The front bearing of a motor, 80 mm outside and 18 mm wide, sits in an aluminium casting that warms from 20 to about 110 °C. This part lies between the two and must keep the bearing tight and true at both temperatures. The casting will be bored to suit it, up to 94 mm, with a shoulder of 72 mm bore at the front. A plate screwed on behind closes the seat, flush with the bearing's rear face. The bearing presses sideways with up to 7.4 kN. One goes in each of 4,000 motors a year.

Bare aluminium would outgrow the bearing by 80 × 10 × 10⁻⁶ × 90 = 0.07 mm, and the outer ring would creep. A steel ring by itself grows with the bearing; shrunk into the casting, it cures only part of this, as shown below.

It is C45, turned from tube, 87.1 mm outside for an 87.0 mm hole in the heated casting. Of that 0.1 mm of grip, about 0.02 is left at 110 °C. That is little, but shoulder and plate also trap the ring endways.

Shrinking squeezes the bore, so it is turned with stock and finished to 80.01 mm in the casting, in line with the casting's other seats. The wall is then 3.5 mm, and 1.9 mm behind the O-ring groove described below. Beside the groove, 18 − 2.8 = 15.2 mm of the bore carries the bearing, at a pressure of only 7,400 / (80 × 15.2) = 6 MPa. The length equals the bearing's 18 mm, so the plate meets both. All edges but the groove's have 0.5 mm chamfers, to lead the ring into the casting and the bearing into the ring.

The ring does not keep the bearing tight at 110 °C. The casting's grip falls by 0.08 mm on the way there, and so thin a ring takes at least half of the squeeze, so its bore opens by about 0.08 × 0.5 = 0.04 mm more than the bearing grows. With the 0.01 mm of slip at 20 °C, the bearing is then 0.05 mm loose, against 0.08 in bare aluminium, and in a plain bore could still creep. So the bore has a groove 2.8 mm wide and 1.6 mm deep, 3 mm from the shoulder, for an FKM O-ring 80 × 2 that holds the outer ring against creep. The groove is cut in the casting, together with the bore. It lies at the shoulder's end, so that the bore already guides the bearing when it meets the O-ring. The O-ring does not take up the play: under load, the hot bearing still sits about 0.025 mm off centre.

At 110 °C the need for a tight and true seat is therefore missed. A bore small enough to stay tight there would squeeze the bearing by about 0.04 mm at 20 °C, and could use up its running clearance. Whether the play may stay is the lead engineer's choice.

CAD program (OpenSCAD, mm):

```openscad
// Front liner.

$fn = 240;

SHRINK = 0.1;  // a steel liner in heated aluminium
LEAD_IN = 0.5;
FRONT_BEARING = [40, 80, 18, 52.6, 12];
FRONT_LINER_D = 87;
FRONT_SEAT = FRONT_BEARING[1] + 0.01;
// O-ring 80 x 2, so far from the casting's shoulder; it keeps the hot bearing from creeping
CREEP_GROOVE_W = 2.8;
CREEP_GROOVE_DEEP = 1.6;
CREEP_GROOVE_AT = 3;
eps = 0.01;

// The section of a ring from z = 0 up, with all four edges chamfered.
module ring_section(bore, outside, length, edge = LEAD_IN) {
    r = bore / 2;
    R = outside / 2;
    polygon([
        [r + edge, 0], [R - edge, 0],
        [R, edge], [R, length - edge],
        [R - edge, length], [r + edge, length],
        [r, length - edge], [r, edge]
    ]);
}

far = FRONT_BEARING[2] - CREEP_GROOVE_AT;  // the shoulder is at the top end
near = far - CREEP_GROOVE_W;

rotate_extrude()
    difference() {
        ring_section(FRONT_SEAT, FRONT_LINER_D + SHRINK, FRONT_BEARING[2]);

        // the groove in the bore
        translate([FRONT_SEAT / 2 - eps, near])
            square([CREEP_GROOVE_DEEP + eps, CREEP_GROOVE_W]);
    }
```
